The elbow of a welding robot joins the upper arm to the rolling forearm. Datum: elbow axis y; x forward, z up.

- Elbow reducer, from −y: flange Ø145 on y −34, spigot Ø124, sixteen M6 on 133 mm. Its motor on y 20: pilot Ø70, four M6 on 90.
- Roll axis along x at z 120. Roll reducer on x 150: body Ø90, twelve M4 on 102. Seal ring there: eight M5 on 128.
- Shaft bearing Ø52 x 7 and rear cover at x −80.
- Roll motor, 60 mm square, 116 long, at y 67, forward from x −80.
- Cable box on y −81.
- 7 kg feeder on z 208: M6 at x −41 and 107, y ±22.
- Two Ø16 stop pins, radius 96, at 48° and 132°, 13 kN each.
- Peak 412 N m at the elbow, 98 in roll.
- Lightest possible; spatter; 300 a year.

Two drive axes cross here at right angles, 120 mm apart. One piece keeps them true to each other, since all their seats are milled in the same casting. From solid it would take a block of about 38 kg, most of it chips. So it is a sand casting in A356-T6, with one core for the barrel and one for the elbow's gear room.

The roll drive sits in a barrel 158 mm across with a 7 mm wall. A bulge of 66 mm radius on the far side makes room for the motor beside the shaft. The walls are thicker where something is held. The front is 26 mm deep, for the reducer's and seal ring's threads. The rear is 15 mm, for the shaft bearing. Bosses of 16 mm radius reach into the barrel round the stop pins.

The feeder stands on two ribs, and the cable box on a raised pad. Joint faces, seats and holes are milled, and most of the rest stays as cast.

The part in CadQuery (millimetres):

```python
"""Elbow housing."""

import math
import cadquery as cq

WAYS = {"+X": (1, 0, 0), "-X": (-1, 0, 0), "+Y": (0, 1, 0), "-Y": (0, -1, 0), "+Z": (0, 0, 1), "-Z": (0, 0, -1)}
PLANES = {"X": "YZ", "Y": "XZ", "Z": "XY"}
PITCH = {3: 0.5, 4: 0.7, 5: 0.8, 6: 1}
STOCK = 3  # machining stock on castings
DRAFT = 1.2
LEAD = 0.5  # lead-in chamfer
RING_LEAD, RING_LEAD_ANGLE = 1, 30  # lead-in where an O-ring passes: its mouth is 1 mm wider than the ring
BEARING_SLIDE = 0.02  # play of an outer ring that stands still under its load and is pushed in by hand: H7 in the bore


def spot(way, at, a=0, b=0):
    return {"X": (at, a, b), "Y": (a, at, b), "Z": (a, b, at)}[way[-1]]


def on(way, at, a=0, b=0):
    """A place on a face, its z pointing out of it."""
    return cq.Location(cq.Plane(spot(way, at, a, b), (0, 1, 0) if way[1] == "X" else (1, 0, 0), WAYS[way]))


def sign(way):
    return 1 if way[0] == "+" else -1


def polar(r, angle, a=0, b=0):
    return a + r * math.cos(math.radians(angle)), b + r * math.sin(math.radians(angle))


def circle_of(pcd, angles, start=0, a=0, b=0):
    """Places on a bolt circle: so many at even steps, or at the angles listed."""
    angles = [start + k * 360 / angles for k in range(angles)] if isinstance(angles, int) else angles
    return tuple(polar(pcd / 2, t, a, b) for t in angles)


def grid(across, up):
    return tuple((a, b) for a in across for b in up)


def both(size, centre=0):
    return centre - size, centre + size


def rounded(*corners):
    """A closed path through corners (a, b) or (a, b, radius), as bends (start, middle of the arc or None, end)."""
    bends = []
    for k, corner in enumerate(corners):
        p, here, q = (cq.Vector(*c[:2]) for c in (corners[k - 1], corner, corners[(k + 1) % len(corners)]))
        r, u, v = corner[2] if len(corner) > 2 else 0, (p - here).normalized(), (q - here).normalized()
        half = u.getAngle(v) / 2
        points = (here + u * (r / math.tan(half)), here + (u + v).normalized() * (r / math.sin(half) - r), here + v * (r / math.tan(half)))
        start, middle, end = ((point.x, point.y) for point in points)
        bends.append((start, middle if r else None, end))
    return bends


def hull(*circles):
    """A closed path, anticlockwise and taut round circles (a, b, radius)."""
    normals = []
    for (a, b, r), (c, d, s) in zip(circles, circles[1:] + circles[:1]):
        normals.append(math.degrees(math.atan2(d - b, c - a) - math.acos((r - s) / math.hypot(c - a, d - b))))
    bends = []
    for k, (a, b, r) in enumerate(circles):
        sweep = (normals[k] - normals[k - 1]) % 360
        bends.append(tuple(polar(r, normals[k - 1] + f * sweep, a, b) for f in (0, 0.5, 1)))
    return bends


def oblong(across, up, r=0):
    return rounded((across[0], up[0], r), (across[1], up[0], r), (across[1], up[1], r), (across[0], up[1], r))


def disc(d, a=0, b=0):
    return [(a, b, d / 2)]


def sketch(axis, at, path):
    """The wire of a closed path, square to an axis."""
    plane = cq.Workplane(PLANES[axis], origin=spot(axis, at))
    if len(path) == 1:
        a, b, r = path[0]
        return plane.moveTo(a, b).circle(r).val()
    line = plane.moveTo(*path[0][0])
    for (_, middle, end), (following, _, _) in zip(path, path[1:] + path[:1]):
        if middle:
            line = line.threePointArc(middle, end)
        line = line.lineTo(*following)
    return line.close().val()


def pad(axis, start, end, *paths, draft=0):
    """Extrudes paths along an axis from one level to another, narrowing by the draft."""
    travel = cq.Vector(*spot(axis, end - start))
    solids = []
    for path in paths:
        wire = sketch(axis, start, path)
        if draft:
            inset = abs(end - start) * math.tan(math.radians(draft))
            far = wire.offset2D(-inset, "intersection")[0].moved(cq.Location(travel))
            solids.append(cq.Solid.makeLoft([wire, far], True))
        else:
            solids.append(cq.Solid.extrudeLinear(wire, [], travel))
    return cq.Workplane().newObject(solids)


def turned(profile):
    """Revolves a profile of (radius, level) about z."""
    return cq.Workplane("XZ").polyline(profile).close().revolve(360, (0, 0, 0), (0, 1, 0)).val()


def spin(profile, axis="Z", a=0, b=0):
    """Revolves a profile of (radius, level) about an axis through (a, b)."""
    return cq.Workplane(obj=turned(profile).moved(on("+" + axis, 0, a, b)))


def holes(way, at, spots, d, depth, core=0, deep=0, through=False, sink=(), point=140):
    """Like holes in one face. core, deep: diameter and full depth of the drilled hole.
    sink: diameter and height of the counterbore or spot face over that face."""
    core, deep = core or d, deep or depth
    mouth = [(0, sink[1]), (sink[0] / 2, sink[1]), (sink[0] / 2, 0)] if sink else [(0, 0)]
    run_out = [(core / 2, -depth), (core / 2, -deep)] if core != d else []
    tip = [(0, -depth)] if through else [*run_out, (0, -deep - core / 2 / math.tan(math.radians(point / 2)))]
    cutter = turned([*mouth, (d / 2, 0), (d / 2, -depth), *tip])
    return cq.Workplane().newObject([cutter.moved(on(way, at, *p)) for p in spots])


def tapped(way, at, spots, m, depth, through=False, fine=0, sink=()):
    pitch = fine or PITCH[m]
    return holes(way, at, spots, m, depth, round(m - pitch + 0.001, 1), depth + 3 * pitch, through, sink)


def seat(way, at, steps, centre=(0, 0), lead=(LEAD, 45)):
    """A stepped bore in a face: (diameter, level of its floor), with its tolerance as a third word where it is a fit and has a lead-in.
    lead: width of the lead-in, and its angle to the axis."""
    profile, top, (wide, angle) = [(0, 0)], 0, lead
    for d, floor, *fit in steps:
        low = -abs(floor - at)
        profile += [(d / 2 + wide, top), (d / 2, top - wide / math.tan(math.radians(angle)))] if fit else [(d / 2, top)]
        profile.append((d / 2, low))
        top = low
    return cq.Workplane(obj=turned([*profile, (0, top)]).moved(on(way, at, *centre)))


def flat(way, at, path, height=STOCK + 2):
    """A milled face: all that stands up to height over it, inside the path, is taken off."""
    return pad(way[1], at, at + sign(way) * height, path)


ELBOW_OFFSET = 120

MOTOR_BORE, MOTOR_PCD, MOTOR_SCREW = 70, 90, 6  # 750 W, J3
MOTOR_PILOT = 3

# J3's cycloidal reducer, its levels counted from the output face
J3_FLANGE, J3_SPIGOT, J3_FLANGE_BACK, J3_SPIGOT_BACK = 145, 124, 38, 52
J3_CASE_SPOTS = circle_of(133, 16, 11.25)
BELT_PITCH = 5
J4_TEETH = (24, 36, 57)


def pitch_radius(teeth):
    return teeth * BELT_PITCH / (2 * math.pi)


def belt_centres(small, large, belt):
    r1, r2, c = pitch_radius(small), pitch_radius(large), belt * BELT_PITCH / 4
    for _ in range(20):
        a = math.asin((r1 - r2) / c)
        c = (belt * BELT_PITCH - r1 * (math.pi + 2 * a) - r2 * (math.pi - 2 * a)) / (2 * math.cos(a))
    return c


NOTCH = 6
NOTCH_DEPTH = 5
J3_ZERO = (78, 160)


def zero_notch(way, at, r, angle, depth=NOTCH_DEPTH, run=6):
    """For a 6 mm zeroing pin, laid in from the rim: it drops into this notch and the upper arm's in the pose as drawn, where the encoders are zeroed"""
    return flat(way, at - sign(way) * depth, hull((*polar(r, angle), NOTCH / 2), (*polar(r + run, angle), NOTCH / 2)), depth)


J3_STOP_RADIUS = 96
STOP_PIN = 16
BOARD_INSET = 4


def board_spots(size, centre=(0, 0)):
    return grid(both(size[0] / 2 - BOARD_INSET, centre[0]), both(size[1] / 2 - BOARD_INSET, centre[1]))


J3_FACE, J3_MOTOR = -72, 20  # levels of the reducer's output and of the motor's flange
J3_STOP_PINS = (132, 48)  # where the pins stand in the elbow's cheek
J3_STOP_SPOTS = circle_of(2 * J3_STOP_RADIUS, J3_STOP_PINS)
BARREL, BARREL_WALL, REAR_WALL, BARREL_BACK, BARREL_FRONT = 79, 7, 15, -80, 150
BULGE_AT, BULGE = 62, 66  # room for the J4 motor on the far side
CHEEK_FACE, CHEEK_STEP, BOX_PAD, FEEDER_PAD = -64, 83, -81, 208
FLARE = ((66, -50, -59, -60), (83, -29, -58, -61), (102, 3, -52, -63), (124, 29, -42, -67), (147, 47, -28, -70))  # x, underside, near side below and above
J4_AXIS = (0, ELBOW_OFFSET)
J4_MOTOR_AT = (belt_centres(*J4_TEETH), ELBOW_OFFSET)
J4_BODY = 90
J4_CASE_SPOTS = circle_of(102, 12, 15)
BAND_SPOTS = circle_of(128, 8)
JUNCTION_EARS = ((-22, 183), (48, 183), (-45, 126), (69, 126))
REAR_COVER_SPOTS = (*circle_of(2 * 74, (100, 180, 260), 0, *J4_AXIS), *circle_of(2 * 61, (-42, 42), 0, BULGE_AT, ELBOW_OFFSET))


def about_j4(spots):
    return tuple((a, ELBOW_OFFSET + b) for a, b in spots)


def egg(grow):
    return hull((*J4_AXIS, BARREL + grow), (BULGE_AT, ELBOW_OFFSET, BULGE + grow))


ELBOW_CHEEK = flat("-Y", CHEEK_FACE, oblong((-110, 100), (-100, CHEEK_STEP), 9), 12)
ELBOW_PAD = flat("-Y", BOX_PAD, oblong((-69, 91), (96, 200)))
ELBOW_MOTOR_FACE = flat("+Y", J3_MOTOR, oblong(both(62), (-62, 42), 9))
ELBOW_FRONT = flat("+X", BARREL_FRONT, disc(2 * BARREL + 10, *J4_AXIS), 8)
ELBOW_REAR = flat("-X", BARREL_BACK, oblong((-90, 140), (30, 210)), 8)
ELBOW_TOP = flat("+Z", FEEDER_PAD, oblong((-62, 128), both(44)))
J3_SEAT = seat("-Y", CHEEK_FACE, ((J3_FLANGE + 1, J3_FACE + J3_FLANGE_BACK), (J3_SPIGOT, J3_FACE + J3_SPIGOT_BACK + 2, "H7")),
               lead=(RING_LEAD, RING_LEAD_ANGLE))
J3_CASE_THREADS = tapped("-Y", J3_FACE + J3_FLANGE_BACK, J3_CASE_SPOTS, 6, 13)
J3_MOTOR_SEAT = seat("+Y", J3_MOTOR, ((MOTOR_BORE, J3_MOTOR - (MOTOR_PILOT + 0.1), "H7"), (44, -2)))
J3_MOTOR_THREADS = tapped("+Y", J3_MOTOR, circle_of(MOTOR_PCD, 4, 45), MOTOR_SCREW, 14)
J3_PORTS = tapped("+Y", J3_MOTOR, grid(both(50), (0,)), 10, 22, True, fine=1)
J3_STOP_HOLES = holes("-Y", CHEEK_FACE, J3_STOP_SPOTS, STOP_PIN, 31, core=STOP_PIN - 0.5, deep=31 + 1.5)
ELBOW_NOTCH = zero_notch("-Y", CHEEK_FACE, *J3_ZERO)
J4_SEAT = seat("+X", BARREL_FRONT, ((J4_BODY, 120, "H7"),), J4_AXIS)
J4_CASE_THREADS = tapped("+X", BARREL_FRONT, about_j4(J4_CASE_SPOTS), 4, 13)
BAND_THREADS = tapped("+X", BARREL_FRONT, about_j4(BAND_SPOTS), 5, 14)
SHAFT_BEARING_SEAT = seat("-X", BARREL_BACK, ((52 + BEARING_SLIDE, BARREL_BACK + REAR_WALL + 1, "H7"),), J4_AXIS)
REAR_CABLE_HOLE = holes("-X", BARREL_BACK, ((-46, ELBOW_OFFSET + 12),), 24, 16, through=True)
VENT_HOLES = holes("-X", BARREL_BACK - 5, about_j4(circle_of(66, (70, 115, 215, 255, 285))), 6.6, 20, through=True)  # they also take the fixture's screws
TIE_SPOTS = about_j4(circle_of(80, (92, 195, 235, 306)))
TIE_HOLES = holes("-X", BARREL_BACK - 5, TIE_SPOTS, 6.6, 20, through=True)  # for the fixture's tie bolts
TIE_MOUTHS = holes("-X", BARREL_BACK - 5, TIE_SPOTS, 16, 10, point=118)
GLAND_AT = (103, ELBOW_OFFSET)
GLAND_FACE = BARREL + 4
GLAND_THREAD = tapped("+Y", GLAND_FACE, (GLAND_AT,), 20, 13, True, fine=1.5, sink=(34, STOCK + 1))
J4_PLATE_SPOTS = ((-15, -43), (15, -43), (-15, 47), (15, 47))
J4_PLATE_THREADS = tapped("-X", BARREL_BACK, tuple((J4_MOTOR_AT[0] + a, ELBOW_OFFSET + b) for a, b in J4_PLATE_SPOTS), 4, 9)
REAR_COVER_THREADS = tapped("-X", BARREL_BACK, REAR_COVER_SPOTS, 4, 10)
JUNCTION_THREADS = tapped("-Y", BOX_PAD, JUNCTION_EARS, 4, 8)
ELBOW_BOARD_AT, ELBOW_BOARD_SIZE, POWER_PLUG_AT = (36, 142), (38, 54), (6, 142)
ELBOW_BOARD_THREADS = tapped("-Y", BOX_PAD, board_spots(ELBOW_BOARD_SIZE, ELBOW_BOARD_AT), 3, 6)
POWER_PLUG_THREADS = tapped("-Y", BOX_PAD, grid(POWER_PLUG_AT[:1], both(23, POWER_PLUG_AT[1])), 3, 6)
PAD_WINDOW = flat("-Y", -50, oblong((-32, -6), (118, 166), 9), 32)
FEEDER_RIBS = (-41, 107)
FEEDER_THREADS = tapped("+Z", FEEDER_PAD, grid(FEEDER_RIBS, both(22)), 6, 12)


def drafted_both_ways(axis, half, path, draft=DRAFT):
    """All inside a path on the parting, narrowing both ways."""
    return pad(axis, 0, half, path, draft=draft).union(pad(axis, 0, -half, path, draft=draft))


def bulge_section(x, reach, grow):
    return sketch("X", x, hull((20, ELBOW_OFFSET, 70 + grow - (1 - reach) * 36),
                               (21 + reach * (BULGE_AT - 21), ELBOW_OFFSET, BULGE + grow - (1 - reach) * 32.5)))


def flare_section(x, low, near, near_top):
    """The flare from the cheek up to the barrel's front."""
    r = 20
    return sketch("X", x, hull((near + r, low + r + 2, r), (0, low + r, r), (0, 100, r), (near_top + r, 98, r)))


def loft(sections, ruled=False):
    return cq.Workplane(obj=cq.Solid.makeLoft(sections, ruled))


def gland_boss():
    height = GLAND_FACE + STOCK - 60
    return cq.Workplane(obj=cq.Solid.makeCone(16, 16 - height * math.tan(math.radians(2)), height,
                                              cq.Vector(*spot("+Y", 60, *GLAND_AT)), cq.Vector(0, 1, 0)))


def elbow_form():
    cheek = hull((-69, 70, 10), (0, 0, 80), (67, -38, 15), (74, 70, 10))
    form = (
        spin([(0, BARREL_BACK), (BARREL, BARREL_BACK), (BARREL, BARREL_FRONT + 6), (0, BARREL_FRONT + 6)], "X", *J4_AXIS)
        .union(loft([bulge_section(BARREL_BACK, 1, 0), bulge_section(44, 1, 0), bulge_section(104, 0, 0)], ruled=True))
        .union(pad("X", BARREL_BACK - 6, BARREL_BACK + 12, egg(1.5)))  # rim for the rear cover
        # gives the stock on machined faces its draft
        .intersect(drafted_both_ways("Y", 200, oblong((BARREL_BACK - 4.5, BARREL_FRONT + 3.5), (0, 250)), 1))
        .union(pad("Y", 0, CHEEK_FACE - STOCK, cheek, draft=1))
        .union(pad("Y", 0, J3_MOTOR + STOCK, cheek, draft=1))
        .union(loft([flare_section(*row) for row in FLARE]))
        .union(pad("Y", -40, BOX_PAD - STOCK, rounded((-56, 104, 10), (80, 104, 10), (80, 140, 6), (68, 146, 6), (68, 178, 6), (-44, 178, 6),
                                                      (-44, 146, 6), (-56, 140, 6)), draft=DRAFT))
        .union(pad("Y", -20, BOX_PAD - STOCK, *(hull((x, z - 14, 9.5), (x, z, 9.5)) for x, z in JUNCTION_EARS[:2]), draft=DRAFT))
        .union(gland_boss())
    )
    for x in FEEDER_RIBS:
        form = form.union(drafted_both_ways("Y", 35, oblong(both(13, x), (170, FEEDER_PAD + STOCK), 5), 2))
    return form


def elbow_rooms():
    """The barrel and the gear room of J3"""
    y, z = J4_MOTOR_AT
    r, back = BARREL - BARREL_WALL, BARREL_BACK + REAR_WALL
    barrel = (
        spin([(0, back), (r - 6, back), (r, back + 6), (r, 124 - 6), (r - 6, 124), (41, 124), (41, BARREL_FRONT + 35), (0, BARREL_FRONT + 35)],
             "X", *J4_AXIS)
        .union(loft([bulge_section(BARREL_BACK + 15.5, 1, -BARREL_WALL), bulge_section(41, 1, -BARREL_WALL), bulge_section(99, 0, -BARREL_WALL)],
                    ruled=True))
        .cut(pad("Y", -90, J3_MOTOR + 2, disc(162)))
        .cut(pad("X", -90, 112, rounded((-90, 40), (-46, 40), (-50, 90, 6), (-69, 102, 6), (-69, 200), (-90, 200))))
        .cut(pad("Y", -90, -24, *(hull((*p, 16), (0.7 * p[0], 0.7 * p[1], 16)) for p in J3_STOP_SPOTS)))  # bosses of the stop pins
        .union(pad("X", -50, BARREL_BACK - 35, oblong(both(34, y), (z - 34, z + 40), 6)))  # window of the J4 motor
    )
    gears = spin([(0, -95), (69, -95), (69, -38), (58, -38), (58, -4), (55, -1), (0, -1)], "Y")
    return barrel, gears


housing = elbow_form()
for tool in (
    *elbow_rooms(),
    ELBOW_CHEEK, J3_SEAT, J3_CASE_THREADS, J3_STOP_HOLES, ELBOW_NOTCH,
    ELBOW_PAD, PAD_WINDOW, JUNCTION_THREADS, ELBOW_BOARD_THREADS, POWER_PLUG_THREADS,
    ELBOW_MOTOR_FACE, J3_MOTOR_SEAT, J3_MOTOR_THREADS, J3_PORTS, GLAND_THREAD,
    ELBOW_FRONT, J4_SEAT, J4_CASE_THREADS, BAND_THREADS,
    VENT_HOLES, TIE_HOLES, TIE_MOUTHS, ELBOW_REAR, SHAFT_BEARING_SEAT, REAR_CABLE_HOLE, J4_PLATE_THREADS, REAR_COVER_THREADS,
    ELBOW_TOP, FEEDER_THREADS,
):
    housing = housing.cut(tool)

result = housing
```
